This part carries one side of a wheeled smoker's heavy end, from a horizontal steel drum 700 mm across, whose axis is 875 above the ground, down to a wheel. At its foot it meets an upright plate, 8 thick, whose inner face is 403 from the vertical plane through the drum's axis and which holds a wheel axle's 35 mm collar 205 above the ground and has a 9 mm hole, 255 above the ground, that vents the leg; the wheel brings 1.3 kN when standing and twice that over a bump, 44 outside that face. The cross member of a log rack, with its top 288 above the ground, is welded to the leg's side; the smoker lives outdoors, and 240 of these are needed a year.

I point the leg straight at the drum's axis, 33° from the vertical. The cope at its top is then symmetrical, and the leg's centre line meets the foot plate's face 255 above the ground, 50 over the axle.

The foot is sawn upright, so the slanting pipe shows an ellipse there, 89 x 163 on its outside. The axle's collar reaches 68 below the ellipse's centre and the pipe's bore 76, so the collar lies inside the pipe's outline.

The pipe is 88.9 x 3.2 in mild steel, a stock size. The wheel acts 256 outside the point where the centre line meets the drum. Over a bump that gives 2,600 x 256 = 666 Nm, and on a section modulus of 17.8 cm³ about 37 MPa. It is sawn at both ends, coped on the mill, welded and painted.

The model, in CadQuery:

```python
"""Short leg.

The origin is where its centre line meets the drum. Z runs up along the leg to the drum's axis,
33 degrees from the vertical once in place, and Y points to the smoker's inside.
"""

from math import cos, hypot, radians, sin, tan
import cadquery as cq

RADIUS = 350
AXIS_Z = 875
LEG_D = 88.9
LEG_WALL = 3.2
SHORT_SPLAY = 33
LEG_Y, LEG_Z = RADIUS * sin(radians(SHORT_SPLAY)), AXIS_Z - RADIUS * cos(radians(SHORT_SPLAY))
TOE_Z = 255
TOE_Y = LEG_Y + (LEG_Z - TOE_Z) * tan(radians(SHORT_SPLAY))
SHORT_LEG = hypot(TOE_Y - LEG_Y, LEG_Z - TOE_Z)

# The chamber's axis (y, z), seen from the top of a leg.
COPE_CENTRE = (0, RADIUS)

length = SHORT_LEG
foot = radians(SHORT_SPLAY - 90)

tube = (
    cq.Workplane("XY", origin=(0, 0, LEG_D))
    .circle(LEG_D / 2)
    .circle(LEG_D / 2 - LEG_WALL)
    .extrude(-length - 2 * LEG_D)
)

floor_plane = cq.Plane(
    origin=(0, 0, -length), xDir=(1, 0, 0), normal=(0, -sin(foot), cos(foot))
)
below_floor = cq.Workplane(floor_plane).rect(4 * LEG_D, 4 * LEG_D).extrude(-2 * LEG_D)

chamber = (
    cq.Workplane("YZ")
    .moveTo(*COPE_CENTRE)
    .circle(RADIUS)
    .extrude(LEG_D, both=True)
)

result = tube.cut(below_floor).cut(chamber)
```
